The conveyor of our bag sealer is a long tray of 2 mm steel with two side walls, 166 mm apart inside. At two places an M8 bolt passes through both walls and clamps the rear one against a fixed upright 19.4 mm wide. Without something between them the walls would fold in. That something is your part: 6,000 a year.

Measure from the bolt's axis. The walls have 9 mm holes for it. The rear wall also has two 4.5 mm holes, 15 mm to each side and 15 mm below. The returning belt passes 9.8 mm above the axis, and the walls end 20 mm below it.

When somebody leans on the front wall's top edge with 150 N, 170 mm ahead of the upright, the part must carry that to the upright without bending the rear wall. It should also stay in place when the bolt is pulled out.

A plain tube round the bolt would keep the walls apart, but under a lean it would rock on the thin rear wall. The part needs a foot well below the bolt. A constant section does all of it, so I extrude 6063-T6 and saw it to 166 mm.

The section has a sleeve with an 8.5 mm bore and 2.2 mm walls, a web, and a 3 mm foot. The foot's lowest edge is 18.9 mm below the axis, just inside the walls' edge. A 150 N lean then puts 150 x 170 / 18.9 = 1.35 kN into the bolt, which an M8 carries easily, and the foot presses through the wall onto the upright. The sleeve rises only 6.5 mm, clear of the belt.

At each edge of the foot runs an open screw port. Tapped M4 for 12 mm at the rear end, the ports take two screws that hold the spacer when the bolt is out.

The model, in FreeCAD:

```python
"""Table spacer."""

import math
import FreeCAD as App
import Part
from FreeCAD import Vector

M4 = 4
SHEET = 2
TABLE_W = 170
TABLE_IN = TABLE_W / 2 - SHEET
SPACER_BORE, SPACER_WALL, SPACER_FOOT, SPACER_PORT, SPACER_THREAD, SPACER_SCREWS = 8.5, 2.2, 3, 3.3, 12, [(s * 15, -15) for s in (-1, 1)]


def polar(r, angle, centre=(0, 0)):
    a = math.radians(angle)
    return Vector(centre[0] + r * math.cos(a), centre[1] + r * math.sin(a), 0)


def arc(r, start, end, centre=(0, 0)):
    points = [polar(r, a, centre) for a in (start, (start + end) / 2, end)]
    return Part.Arc(*points).toShape()


def prism(edges, start, end):
    face = Part.Face(Part.Wire(edges))
    face.translate(Vector(0, 0, start))
    return face.extrude(Vector(0, 0, end - start))


def long_edges(shape):
    return [e for e in shape.Edges if e.BoundBox.ZLength > 2 * TABLE_IN - 1]


def spacer_section():
    """An extrusion: a sleeve for the height bolt, a web, and a foot with a screw port at each edge."""
    (reach, level), boss = SPACER_SCREWS[-1], SPACER_PORT / 2 + SPACER_WALL
    left, right = SPACER_SCREWS
    sleeve, port = SPACER_BORE / 2 + SPACER_WALL, SPACER_PORT / 2
    bottom = level - boss
    top = bottom + SPACER_FOOT

    # Angles where the foot meets the right boss and the web meets the sleeve
    foot = 180 + math.degrees(math.asin((level - top) / boss))
    web = -math.degrees(math.acos(SPACER_WALL / 2 / sleeve))

    corner_right = Vector(SPACER_WALL / 2, top, 0)
    corner_left = Vector(-SPACER_WALL / 2, top, 0)
    body = prism([
        Part.makeLine(Vector(-reach, bottom, 0), Vector(reach, bottom, 0)),
        arc(boss, -90, foot, right),
        Part.makeLine(polar(boss, foot, right), corner_right),
        Part.makeLine(corner_right, polar(sleeve, web)),
        arc(sleeve, web, 180 - web),
        Part.makeLine(polar(sleeve, 180 - web), corner_left),
        Part.makeLine(corner_left, polar(boss, 180 - foot, left)),
        arc(boss, 180 - foot, 270, left),
    ], -TABLE_IN, TABLE_IN)
    body = body.makeFillet(1.5, [e for e in long_edges(body)
                                 if abs(e.CenterOfMass.x) < reach - 1 and e.CenterOfMass.y < -1])

    body = body.cut(Part.makeCylinder(SPACER_BORE / 2, 2 * TABLE_IN + 2, Vector(0, 0, -TABLE_IN - 1)))
    for screw in SPACER_SCREWS:
        # Screw port, open at the top
        body = body.cut(prism([
            arc(port, 120, 420, screw),
            Part.makeLine(polar(port, 60, screw), polar(2 * boss, 60, screw)),
            Part.makeLine(polar(2 * boss, 60, screw), polar(2 * boss, 120, screw)),
            Part.makeLine(polar(2 * boss, 120, screw), polar(port, 120, screw)),
        ], -TABLE_IN - 1, TABLE_IN + 1))
    return body.makeFillet(0.4, [e for e in long_edges(body)
                                 if abs(e.CenterOfMass.x) > reach - boss and e.CenterOfMass.y > level + 1])


part = spacer_section()
for x, y in SPACER_SCREWS:
    part = part.cut(Part.makeCylinder(M4 / 2, SPACER_THREAD + 1, Vector(x, y, -TABLE_IN - 1)))

result = part.removeSplitter()
Part.show(result)
```
